Please design the upper half of the clamp that joins a drone's motor mount to its arm, a tube of 30 mm outside diameter. x runs outward from the rotor axis and z up from the tube's axis.

The lower half belongs to the mount. It runs from x −114 to a wall at −66, and its split face lies at z −0.5. Its M3 threads are at x −109 and −98, y ±21.5. The tube ends at x −67. At x −89 its top has a 2.8 mm hole for an M2.5 screw, which this part must hold.

The rotor lifts with 85 N at x 0. The mount then tips about the tube's end, and the tube pushes this part upward at its inner end. Spray mist settles on everything. The tube is thin, 1.5 mm of phenolic laminate, and must not be crushed locally. Six go on each drone, 1,200 a year.

First the load. The mount tips about x −67, and the screws' middle is at −103.5. They pull with 85 x 67 / 36.5 = 156 N, about 39 N each. The ears therefore belong at the inner end only, and from x −93 the plan narrows from 52 to 36 mm.

I mill the cap from 6061-T6 and anodise it. It is 47.5 mm long, 0.5 mm short of the mount's wall, so it bears on the tube and never on the wall. The grip is uneven, though. The screws' middle lies 10.5 mm from the inner end, so the stiff cap presses on only about 3 x 10.5 = 31.5 mm of the tube, and hardest at the inner edge. The seat has a 15 mm radius to match the tube.

Outside, the cap is half an octagon. Its flats can be milled simply and leave at least 3 mm of wall. The ears are 7 mm thick and start at z 0.5. That leaves a 1 mm gap to the lower half, so the screws always clamp the tube and never close metal on metal. The tube then takes all their force, so they are tightened evenly to 0.3 N m and no more. That gives about 0.3 / (0.2 x 0.003) = 500 N each, far above the 39 N from the lift. At the inner edge the four press with 2 x 2000 / (31.5 x 30) = 4.2 N/mm², which is 4.2 x 15 / 1.5 = 42 N/mm² round the tube's wall, and the laminate bears that. The crown is tapped M2.5 at x −89.

The model, in CadQuery:

```python
"""Mount cap."""

import cadquery as cq

CLEAR = {3: 3.4, 4: 4.5}  # clearance holes by thread
TUBE_D = 30
TUBE_PIN_D = 2.5
MOUNT_START = -114
BOX_START = -66
MOUNT_HALF = 18
SPLIT = 0.5
OCTAGON_FLAT, MOUNT_EAR_Y = 7.5, 26
CLAMP_PLAN = [(MOUNT_START, MOUNT_EAR_Y, 2), (-93, MOUNT_EAR_Y, 4), (-85, MOUNT_HALF, 6)]
MOUNT_SCREWS = [(x, y) for x in (-109, -98) for y in (21.5, -21.5)]
POD_PIN_X = -89


def both_sides(half):
    return [*half, *[(x, -y) for x, y in reversed(half)]]


def drilled(d, depth, *mouths):
    return cq.Workplane("XY").pushPoints(mouths).circle(d / 2).extrude(depth)


def clamp():
    """Half of the octagonal tube clamp with its ears, seen along the arm."""
    half = [(MOUNT_EAR_Y + 1, SPLIT), (MOUNT_EAR_Y + 1, OCTAGON_FLAT), (MOUNT_HALF, OCTAGON_FLAT), (OCTAGON_FLAT, MOUNT_HALF)]
    length = 2 * MOUNT_START
    tube = cq.Workplane("YZ").circle(TUBE_D / 2).extrude(length)
    return (
        cq.Workplane("YZ")
        .polyline([*half, *[(-y, z) for y, z in reversed(half)]])
        .close()
        .extrude(length)
        .cut(tube)
    )


plan = [(x, y) for x, y, r in CLAMP_PLAN] + [(BOX_START - SPLIT, MOUNT_HALF)]
part = cq.Workplane("XY").polyline(both_sides(plan)).close().extrude(MOUNT_HALF)
for x, y, r in CLAMP_PLAN:
    part = (
        part.edges("|Z")
        .filter(lambda e: abs(e.Center().x - x) < 0.01 and abs(abs(e.Center().y) - y) < 0.01)
        .fillet(r)
    )

result = (
    part.intersect(clamp())
    .cut(drilled(CLEAR[3], MOUNT_HALF, *MOUNT_SCREWS))
    .cut(drilled(TUBE_PIN_D, MOUNT_HALF, (POD_PIN_X, 0)))  # tapped M2.5
)
```
